Two of these links, one on each side, keep a sewer camera level while a powered pair beside them raises it from 10° to 90° above level. From the lower pivot, the upper one is 286 mm along the link, both turn on flanged bushes 10 mm outside and 6 mm long under the flange, and an M4 screw 230 mm up and 11 mm towards the back holds a rod that joins the two links. The powered link runs in the same plane on pivots 51.5 mm further back and 22 mm higher, its front edge 9 mm ahead of its own pivot line, and must come to rest on this link at 10°, where a blow on the camera puts up to 850 N of compression between the pivots; we need 240 a year, for wet and gritty service.

A flat link can be laser-cut from 6 mm sheet, which matches the bushes' length. I choose 6061-T6, hard anodised, with both 10 mm bores reamed in a jig so that left and right links have the same length.

Folded to 10°, the two pivot lines are 51.5 sin 10° + 22 cos 10° = 30.6 mm apart. Taking off the other link's 9 mm leaves 21.6 mm. The back edge runs straight at that distance from 210 mm to near the head, as a long rest for the powered link.

This puts the upper part of the bar behind the line of force. At the rod's hole the section is 21 × 6 mm with its middle 11 mm off the line. 850 N then gives about 21 MPa of bending and 9 of compression, 30 MPa in all. The hole lies in the middle of the section, where bending is least.

At least 3 mm of metal surrounds each bush. The edges are brushed, since the link is too long for the tumbler.

The model, in build123d:

```python
"""Front link."""

import math
from build123d import *

NZ = (0, 0, -1)
CUT = Mode.SUBTRACT


def polar(r, degrees):
    return r * math.cos(math.radians(degrees)), r * math.sin(math.radians(degrees))


LIFT_MIN = 10
FRONT_PIVOT, REAR_PIVOT, LINK_LENGTH = (56.5, 191), (108, 213), 286
LINK_T = 6
PIVOT_STEP = (REAR_PIVOT[0] - FRONT_PIVOT[0], REAR_PIVOT[1] - FRONT_PIVOT[1])
TIE_ROD = (230, 11)
REAR_STOP = 9  # folded, the rear links lie on the front links
FRONT_STOP = PIVOT_STEP[0] * polar(1, LIFT_MIN)[1] + PIVOT_STEP[1] * polar(1, LIFT_MIN)[0] - REAR_STOP
CLEARANCE = {1.6: 1.8, 2: 2.4, 2.5: 2.9, 3: 3.4, 4: 4.5, 5: 5.5, 6: 6.6}


def outline(*corners):
    """A polygon; a third number rounds that corner."""
    with BuildSketch() as sketch:
        points = [c[:2] for c in corners]
        area = sum(a[0] * b[1] - a[1] * b[0] for a, b in zip(points, points[1:] + points[:1]))
        Polygon(*(points if area > 0 else points[::-1]), align=None)
        for x, y, r in (c for c in corners if len(c) > 2):
            fillet(sketch.vertices().sort_by_distance((x, y, 0))[0], r)
    return sketch.sketch


def discs(d, *centres):
    with BuildSketch() as sketch:
        with Locations(*(centres or [(0, 0)])):
            Circle(d / 2)
    return sketch.sketch


def prism(plane, sketch, amount, mode=Mode.ADD):
    extrude(plane * sketch, amount, dir=plane.z_dir, mode=mode)


def sink(points, way, profile):
    """Takes a profile of (radius, depth) away at each point."""
    tool = Solid.revolve(Face(Wire.make_polygon([(r, 0, z) for r, z in profile])), 360, Axis.Z)
    add([Plane(p, z_dir=way) * tool for p in points], mode=CUT)


def drilled(points, way, d, depth, blind=False, reamed=False):
    r = d / 2
    sink(points, way, [(0, -1), (r, -1), (r, depth), (0, depth + 0.6 * r * blind)])


def link_bar(foot_r, *corners):
    prism(Plane.XY, outline(*corners) + discs(2 * foot_r), LINK_T)
    drilled([(LINK_LENGTH, 0, LINK_T)], NZ, 10, LINK_T, reamed=True)


with BuildPart() as part:
    link_bar(8, (-9, -8.5, 8.5), (258, 1.5, 30), (276, -8, 12), (LINK_LENGTH + 8, -8, 7.9), (LINK_LENGTH + 8, 6, 8), (266, FRONT_STOP, 10), (210, FRONT_STOP), (-9, 12.5, 11))
    drilled([(0, 0, LINK_T)], NZ, 10, LINK_T, reamed=True)
    drilled([(*TIE_ROD, LINK_T)], NZ, CLEARANCE[4], LINK_T)

result = part.part
```
